Plastic covers clip over both ends of a battery housing and are pulled off by hand. This part, fixed to the end wall, holds a cover's rear edge.

Datum: the wall's outer face, at mid-height; "forward" is measured from the plane where the hooks catch.

- Three hooks arrive along the wall's normal, at heights 0 and ±120 mm, just forward of the catching plane. Each has a barb 8 mm wide that springs 1.5 mm rearward through that plane.
- Each barb's ramp must be held by an edge 12 mm out from the wall.
- Hook tips stop 3.5 mm from the wall.
- Pull to release: about 60 N a cover, an estimate.
- Screw heads up to 15 mm across stand on the wall, centred 9 mm forward, at heights −139, −46, 35 and 139 mm.
- The cover's inside is 42.5 mm out.
- Outdoors, unsealed. 80,000 a year.

All three hooks must catch together, so one rail carries all three windows and a single die stroke fixes their spacing. Three loose clips would each have to be placed on the wall.

The rail is 1.5 mm galvanised steel and reaches 16 mm out. Each window is 6 mm deep and centred 9 mm out, so its outer edge lies at the required 12 mm and leaves a 4 mm land to take the pull. At 9.6 mm high it gives an 8 mm barb 0.8 mm on each side.

The rail stands on three feet, each 20 mm high and level with a hook, so the pull goes straight into the wall. A continuous foot would run into the screw heads. The lowest foot ends at −130 mm, and the largest head begins at −131.5 mm. The feet are 1.5 mm thick, so the hook tips pass over them.

All three feet fold in the same direction on one line, in one stroke of the brake.

The part in OpenSCAD (millimetres):

```openscad
// Cover catch. A rail with raked ends, on three feet on the end wall; the cover's barbs drop into its windows.

$fn = 96;
eps = 0.01;

SHEET = 1.5;
CATCH_Z = [for (k = [-1, 0, 1]) k * 120];  // from the middle of the wall's height
CATCH_H = 20;
CATCH_OUT = 16;
CATCH_FOOT = 9;
CATCH_WINDOW = [9, 6, 9.6];  // out, long, high

root = 3 * SHEET;
reach = CATCH_Z[2] + CATCH_H / 2;

function arc(centre, r, from, to) =
    let (n = $fn / 4)
    [for (i = [0 : n]) let (a = from + (to - from) * i / n) centre + r * [cos(a), sin(a)]];

// Stands a profile drawn in x and z up as a sheet, from y = 0 to y = t.
module upright(t) {
    translate([0, t, 0])
        rotate([90, 0, 0])
            linear_extrude(t)
                children();
}

module rail() {
    upright(SHEET)
        offset(r = 1) offset(delta = -1)
            polygon([
                [root, root - reach - CATCH_OUT],
                [CATCH_OUT, -reach],
                [CATCH_OUT, reach],
                [root, reach + CATCH_OUT - root]
            ]);
}

// The section of a foot, bent at an inside radius of SHEET.
module folded() {
    bend = [2 * SHEET, -SHEET];
    polygon(concat(
        [[0, -CATCH_FOOT - eps]],
        arc(bend, 2 * SHEET, 180, 90),
        [[2 * root, SHEET], [2 * root, 0]],
        arc(bend, SHEET, 90, 180),
        [[SHEET, -CATCH_FOOT - eps]]
    ));
}

// The outline of a foot in y and z, with its free corners rounded.
module foot_outline(r = 2) {
    hull() {
        for (side = [-1, 1])
            translate([r - CATCH_FOOT, side * (CATCH_H / 2 - r)])
                circle(r);
        translate([0, -CATCH_H / 2])
            square([SHEET + eps, CATCH_H]);
    }
}

module foot() {
    intersection() {
        linear_extrude(CATCH_H + 2 * eps, center = true)
            folded();
        translate([-eps, 0, 0])
            rotate([90, 0, 90])
                linear_extrude(2 * root + 2 * eps)
                    foot_outline();
    }
}

module window() {
    translate([CATCH_WINDOW[0], -eps, 0])
        upright(SHEET + 2 * eps)
            offset(r = SHEET / 2)
                square([CATCH_WINDOW[1] - SHEET, CATCH_WINDOW[2] - SHEET], center = true);
}

difference() {
    union() {
        rail();
        for (z = CATCH_Z)
            translate([0, 0, z])
                foot();
    }
    for (z = CATCH_Z)
        translate([0, 0, z])
            window();
}
```
